Design the raised base that carries a motor's power receptacle above its housing.

- Datum: the base's centre on the housing's flat top; z points to the motor's rear.
- Housing: M3 threads on a 30 mm square, open to the motor; lead bushing with a 17 mm flange at z = +6; M4 earth screw at x = 13, z = −3.5; 4 mm hole with the stator's slotted pin, flush and open to the motor, at x = 0, z = −16.5.
- Receptacle: 38 mm square flange with holes on the same 30 mm square; its 24 mm insert and solder cups reach 12 mm below the flange.
- Four 2 mm leads need a spare turn of 35 mm inside, so that the receptacle can be soldered while lifted.
- A seal at each end: to be squeezed to 1.2 mm below and 1 mm above, whatever the screws' torque.
- The receptacle's metal must be earthed to the housing through the base.
- Top within 32 mm of the housing. IP65, splashed coolant. 6,000 a year.

Sealing and earthing pull against each other: rubber at both ends would insulate the base. Four posts solve both, with serrated washers and thread sealant on their screws. They stand 1.2 mm out below and 1 mm above, pass through the seals and bear, unpainted, on housing and flange. The screws clamp metal on metal, and the posts' length sets the squeeze. The housing's paint must be kept off the posts' seats, so that they earth the base. The receptacle's flange is painted: the serrated washers under the screw heads bite through to its metal and earth it by the screws. Coolant can creep past these washers and down the posts to the housing's open threads, so the screws are set with thread sealant.

A380 die-cast to size needs no machining. The screw holes are cored from both ends, 4.6 mm at the mouths and 3.4 mm in the middle, which gives draft and still guides an M3 screw.

The body is 25.2 mm high. The flange then sits 27.4 mm over the housing, and below the solder cups 15.4 mm remains for the leads' turn. The hollow is 37 mm wide at the foot, with walls of about 3 mm, and reaches over bushing and earth screw, and just over the pin's hole.

The roof is 4 mm thick, with a 27 mm hole that lets the insert through. The outside leans by 1.2° for the die.

CAD program (FreeCAD, mm):

```python
"""Connector base. Its posts reach through both gaskets and bear, bare, on the housing and on the receptacle's flange: they earth the base and set the squeeze.
Here z points up from the body's underside, 1.2 above the housing; the brief's x and z are -x and y."""

import math
import FreeCAD as App
import Part
from FreeCAD import Vector

BASE = 42
BASE_H = 25.2
BASE_WALL = 3
BASE_HOLE = 27
POST_D, LAND_D, BASE_BORE = 10, 6.6, (4.6, 3.4)  # the base's screw posts, their bare ends, and their cored holes
GASKET_GAP = 1.2
RECEPTACLE_PITCH = 30
CAP_SEAT = 1
RECEPTACLE_SCREWS = [(a * RECEPTACLE_PITCH / 2, b * RECEPTACLE_PITCH / 2) for a in (-1, 1) for b in (-1, 1)]


def drafted(quarter, height, taper):
    """A solid on z = 0 that narrows upwards by the taper angle.
    quarter lists the arcs of a quarter of its outline, counterclockwise, as (centre x, centre y, radius, start angle, end angle); lines join them."""
    wires = []
    for z in (0, height):
        inset = z * math.tan(math.radians(taper))
        arcs = []
        for turn in (0, 90, 180, 270):
            rotation = App.Rotation(Vector(0, 0, 1), turn)
            for x, y, radius, start, end in quarter:
                r = radius - inset if end > start else radius + inset  # hollow arcs grow
                angles = [math.radians(a) for a in (start, (start + end) / 2, end)]
                arcs.append([rotation.multVec(Vector(x + r * math.cos(a), y + r * math.sin(a), z)) for a in angles])
        edges = []
        for i, points in enumerate(arcs):
            edges.append(Part.LineSegment(arcs[i - 1][2], points[0]).toShape())
            edges.append(Part.Arc(*points).toShape())
        wires.append(Part.Wire(edges))
    return Part.makeLoft(wires, True, True)


def base_room():
    """The hollow for the leads, between the four screw posts."""
    radius = 1.8
    end = BASE / 2 - BASE_WALL + 0.5 - radius
    side = (RECEPTACLE_PITCH - POST_D) / 2 - radius
    post = RECEPTACLE_PITCH / 2
    quarter = [
        (end, side, radius, 0, 90),
        (post, post, POST_D / 2, 270, 180),
        (side, end, radius, 0, 90),
    ]
    return drafted(quarter, BASE_H - 4, 2.1)


mouth, waist = BASE_BORE
corner = (BASE + 0.8) / 2 - 4
base = drafted([(corner, corner, 4, 0, 90)], BASE_H, 1.2)
base = base.makeFillet(1, [e for e in base.Edges if e.BoundBox.ZMin > BASE_H - 0.01])
base = base.cut(base_room())
base = base.cut(Part.makeCone(BASE_HOLE / 2 + 0.4, BASE_HOLE / 2, 4, Vector(0, 0, BASE_H - 4)))

lands = []
bores = []
for x, y in RECEPTACLE_SCREWS:
    lands.append(Part.makeCone(LAND_D / 2 - 0.1, LAND_D / 2, GASKET_GAP, Vector(x, y, -GASKET_GAP)))
    lands.append(Part.makeCone(LAND_D / 2, LAND_D / 2 - 0.1, CAP_SEAT, Vector(x, y, BASE_H)))
    bores.append(Part.makeCone(mouth / 2, waist / 2, BASE_H / 2 + GASKET_GAP, Vector(x, y, -GASKET_GAP)))
    bores.append(Part.makeCone(waist / 2, mouth / 2, BASE_H / 2 + CAP_SEAT, Vector(x, y, BASE_H / 2)))
base = base.multiFuse(lands).removeSplitter()
for bore in bores:
    base = base.cut(bore)

result = base
Part.show(result)
```
